- Holds a small computer behind the display in a robot's operating head.
- Datum: the head's front face and its lower edge, on the centre line; "up" runs along the face.
- Four posts end 10.5 behind the face, at 76 each side, 12 and 131 up. Spacers with M3 studs screw into them from behind and clamp the carrier.
- The display's back lies 9.7 behind the face, from 20 to 120 up.
- Computer: 92 x 58, centred 66 up, M3 holes on 82 x 48; it needs 5 mm of air in front of it.
- Two push buttons reach down from the top edge, 36 each side and up to 24 wide, to 105 up.
- The display's lead comes straight back at 66 up; the touch glass's ribbon passes at 18 up, in the middle.
- Inside width 173. Computer: 60 g, 6 W. 300 a year.

Only 0.8 mm separates the display from the posts' ends, so the carrier has to be flat, with nothing standing out in front. I cut it by laser from 1.5 mm aluminium, 164 x 129 mm, and tumble it. For 60 g that is stiff enough.

Four 3.4 mm holes take the spacers' studs, so the carrier is clamped at the posts without screws of its own. Four 4.2 mm holes on 82 x 48 take pressed-in standoffs, 8 mm long from the carrier's front, which leave the computer 6.5 mm of air.

The remaining openings follow from what passes through. A notch 124 mm wide, from 102 up to the top edge, clears both buttons and their terminals. A second one at the bottom, up to 30, lets the ribbon by. A window of 50 x 28 mm behind the display's middle passes its lead. All their inner corners are rounded to 6 mm, so no lead lies on a sharp corner.

CAD program (FreeCAD, mm):

```python
"""Screen carrier. y = 0 is the head's lower edge; z = 0 is the carrier's front, 10.5 behind the head's face, and +z points out of the face."""

import FreeCAD as App
import Part
from FreeCAD import Vector


def both(*points):
    """The points on the robot's right, then their mirror images on its left."""
    return [(side * x, *rest) for side in SIDES for x, *rest in points]


def grid(x, y, across, along):
    """The corners of a rectangle about x, y."""
    return [(x + i * across / 2, y + k * along / 2) for i in SIDES for k in SIDES]


SIDES = -1, 1
CLEAR = {3: 3.4, 4: 4.5, 5: 5.5, 6: 6.6, 8: 9}  # clearance holes
HEAD_H = 143
HEAD_POSTS = both((76, 12), (76, HEAD_H - 12))
CARRIER_T = 1.5
TABLET_HOLES = grid(0, 66, 82, 48)


def area(x0, x1, y0, y1, radius):
    patch = Part.makeBox(x1 - x0, y1 - y0, CARRIER_T, Vector(x0, y0, -CARRIER_T))
    corners = [e for e in patch.Edges if e.BoundBox.ZLength > CARRIER_T / 2]
    return patch.makeFillet(radius, corners)


carrier = area(-82, 82, 7, HEAD_H - 7, 8)
carrier = carrier.cut(area(-62, 62, 102, 160, 6))
carrier = carrier.cut(area(-62, 62, -20, 30, 6))
carrier = carrier.cut(area(-25, 25, 52, 80, 6))
for points, d in ((HEAD_POSTS, CLEAR[3]), (TABLET_HOLES, 4.2)):
    for x, y in points:
        carrier = carrier.cut(Part.makeCylinder(d / 2, CARRIER_T + 2, Vector(x, y, -CARRIER_T - 1)))

result = carrier
Part.show(result)
```
